This pipe returns cold vapour from a bath's evaporator to its compressor.

Datum: centre of the compressor's suction mouth; x right, y rearward, z up, in mm. The mouth faces rearward, bore 6.45. The evaporator's stainless end is at (-124, -136, -15), facing down, bore 6.44. Each takes the pipe 8 mm deep, leak-tight for life.

Keep clear, including a 6 mm insulating sleeve round the pipe:
- compressor shell: x -128 to 12, y -135 to 15
- its terminal cover: x -146 to -118, y -80 to -30, above z -26
- a cabinet strut: x -160 to -143.6, y -124 to -116
- grilles: left at x -151, rear at y 44
- two upright bath pillars: y 40 to 48, at x -142 to -132 and x 8 to 18
- floor and its bolts: up to z -72

The compressor sways 1 mm on rubber mounts; the evaporator is fixed. Flow is 4.7 kg/h of R134a vapour at about 15 kg/m³. 1,500 a year.

Sway rules out the shortest route: a stiff pipe would load its brazed joints. The line therefore leaves rearward, drops 54 mm, crosses behind the compressor, runs forward along its left side, and rises into the evaporator. These long legs in three directions bend and twist easily. I estimate 25 MPa for 1 mm of sway, still to be tested.

Soft copper tube, 6.35 × 0.7 mm, fits both sockets with about 0.1 mm for brazing. Its 4.95 mm bore carries the vapour at 4.5 m/s.

The low run lies at z -54, so the sleeve's top at about -45 passes under the terminal cover. Along the side, the pipe keeps to x -140, between shell and grille. Carried straight on, its sleeve would reach x -149 and hit the strut, so the last stretch slants inward to the evaporator.

All bends have a 13 mm radius, about two diameters, so one tool makes them.

The model, in CadQuery:

```python
"""Suction line, in the whole bath's coordinates: the brief's datum lies at SUCTION_PORT, with the same axes."""

import math

import cadquery as cq

SUCTION_PORT = (62, 120, 120)
COIL_R = 62
COIL_END = 105
LEG_Y = -16
SOCKET = 8
QUARTER_TUBE = (6.35, 0.7)
QUARTER_R = 13
SUCTION_X, SUCTION_Y, SUCTION_Z = -78, 148, 66
SUCTION_BENDS = [(SUCTION_PORT[0], SUCTION_Y, SUCTION_PORT[2]), (SUCTION_PORT[0], SUCTION_Y, SUCTION_Z),
                 (SUCTION_X, SUCTION_Y, SUCTION_Z), (SUCTION_X, 36, SUCTION_Z), (-COIL_R, LEG_Y, SUCTION_Z)]
SUCTION_WAY = [(SUCTION_PORT[0], SUCTION_PORT[1] - SOCKET, SUCTION_PORT[2]), *SUCTION_BENDS, (-COIL_R, LEG_Y, COIL_END + SOCKET)]


def swept(path, start, direction, d, wall=None):
    """Rod or tube along a path."""
    profile = cq.Workplane(cq.Plane(origin=start, normal=direction)).circle(d / 2)
    if wall:
        profile = profile.circle(d / 2 - wall)
    return profile.sweep(path)


def bent(way, radius, d, wall=None):
    """Rod or tube bent round the corners of a way."""
    points = [cq.Vector(*p) for p in way]
    edges = []
    here = points[0]
    for before, corner, after in zip(points, points[1:], points[2:]):
        a = (corner - before).normalized()
        b = (after - corner).normalized()
        setback = radius * math.tan(a.getAngle(b) / 2)
        bend_start = corner - a * setback
        bend_end = corner + b * setback
        edges.append(cq.Edge.makeLine(here, bend_start))
        edges.append(cq.Edge.makeTangentArc(bend_start, a, bend_end))
        here = bend_end
    edges.append(cq.Edge.makeLine(here, points[-1]))
    return swept(cq.Wire.assembleEdges(edges), points[0], points[1] - points[0], d, wall)


result = bent(SUCTION_WAY, QUARTER_R, *QUARTER_TUBE)
```
